A dump rinser washes etched wafers: it fills with water, then empties through a door in its floor. Design its floor with the front and rear walls. Heights count from the underside, plan positions from the floor's middle.
- Two flat end plates, cut to this part's profile, close it left and right, 300 mm apart.
- A polypropylene flange with a 300 x 270 mm opening lies on top at 220 mm. It hangs on two beams 294 mm apart, front to rear; the body passes between them.
- Water stands to 240 mm and must leave within 5 s.
- The door shuts from below at the middle and drops 30 mm. Its O-ring lies between diameters 114 and 122 mm.
- The door's stirrup stands on the underside, 190 mm front to rear, and takes the 440 N closing force.
- Water with traces of HF and HCl, 15 to 40 °C.
- 20 a year; welding hours are scarce.

Three walls from three plates would need two long floor seams, each 300 mm and under water. Hot-bending one polypropylene sheet to a U removes both, and at 20 a year it needs no mould. PP withstands the acids and welds to the flange.

The sheet is 10 mm thick. With the flange's 270 mm inside, the body is 290 mm wide and passes the beams with 2 mm each side. The bends have a 12 mm inside radius, so the underside stays flat over 290 − 2 x 22 = 246 mm, enough for the 190 mm stirrup.

The floor has a 100 mm hole. With 230 mm of water over 300 x 270 mm, it empties in 0.081 / (0.6 x 0.00785) x √(2 x 0.23 / 9.81) = 3.7 s. An 80 mm hole would take 5.8 s. Between the hole and the O-ring's groove 7 mm of flat seat remains.

The part in build123d (millimetres):

```python
"""Rinser body."""

import math
from typing import NamedTuple
from build123d import *

class Area(NamedTuple):
    """A rectangle: (x, y) on a level piece, (x, z) on one that faces forward, (y, z) on one that faces sideways."""
    u0: float
    u1: float
    v0: float
    v1: float
    w = property(lambda a: a.u1 - a.u0)
    h = property(lambda a: a.v1 - a.v0)
    u = property(lambda a: (a.u0 + a.u1) / 2)
    v = property(lambda a: (a.v0 + a.v1) / 2)

    def grown(self, du, dv=None):
        dv = du if dv is None else dv
        return Area(self.u0 - du, self.u1 + du, self.v0 - dv, self.v1 + dv)

    def rim(self, across, up):
        """Evenly spaced places round the edge."""
        return [(self.u0 + self.w * i / (across - 1), self.v0 + self.h * k / (up - 1))
                for i in range(across) for k in range(up) if i in (0, across - 1) or k in (0, up - 1)]

    def spaced(self, pitch):
        """Places round the edge, that far apart at most."""
        return self.rim(math.ceil(self.w / pitch) + 1, math.ceil(self.h / pitch) + 1)


def about(u, v, w, h):
    return Area(u - w / 2, u + w / 2, v - h / 2, v + h / 2)


BACK = (0, 1, 0)
FORE = (0, -1, 0)
UP = (0, 0, 1)
HOT_BEND = 12


class Tank(NamedTuple):
    plan: Area  # outside the walls
    bottom: float
    top: float  # of the walls, under the flange
    flange: Area


WALL = 10
RINSER_LID = about(-581, 274, 332, 332)
RINSER_PLAN = about(RINSER_LID.u, 257, 320, 290)
RINSER = Tank(RINSER_PLAN, 610, 830, RINSER_PLAN.grown(15, 22))
DUMP_BORE = 100


def patch(area, r=0, mode=Mode.ADD):
    """A rectangle with corners of r; a slot where r is half its height."""
    with Locations((area.u, area.v)):
        if 2 * r >= area.h:
            SlotOverall(area.w, area.h, mode=mode)
        elif r:
            RectangleRounded(area.w, area.h, r, mode=mode)
        else:
            Rectangle(area.w, area.h, mode=mode)


def boss(d, at, along, length, mode=Mode.ADD):
    with Locations(Plane(at, z_dir=along)):
        Cylinder(d / 2, length, align=(Align.CENTER, Align.CENTER, Align.MIN), mode=mode)


def bore(d, at, along, depth):
    boss(d, at, along, depth, Mode.SUBTRACT)


def trough(width, height, r, x0, x1, on=Plane.YZ, mode=Mode.ADD):
    """A section with two round lower corners."""
    with BuildSketch(on.offset(x0)) as section:
        patch(Area(-width / 2, width / 2, 0, height))
        fillet(section.vertices().sort_by(Axis.Y)[:2], r)
    extrude(section.sketch, x1 - x0, mode=mode)


def channel(length, width, height):
    """Sheet hot-bent to a U along x."""
    trough(width, height, HOT_BEND + WALL, -length / 2, length / 2)
    trough(width - 2 * WALL, height, HOT_BEND, -length / 2, length / 2, Plane.YZ.shift_origin((0, 0, WALL)), Mode.SUBTRACT)


tank = RINSER
floor_holes = [(DUMP_BORE, RINSER_PLAN.u, RINSER_PLAN.v)]
rear_holes = ()
front_holes = ()

plan = tank.plan
with BuildPart() as part:
    channel(plan.w - 2 * WALL, plan.h, tank.top - tank.bottom)
    for d, x, y in floor_holes:
        bore(d, (x - plan.u, y - plan.v, 0), UP, WALL)
    for d, x, z in rear_holes:
        bore(d, (x - plan.u, plan.h / 2, z - tank.bottom), FORE, WALL)
    for d, x, z in front_holes:
        bore(d, (x - plan.u, -plan.h / 2, z - tank.bottom), BACK, WALL)

result = part.part
```
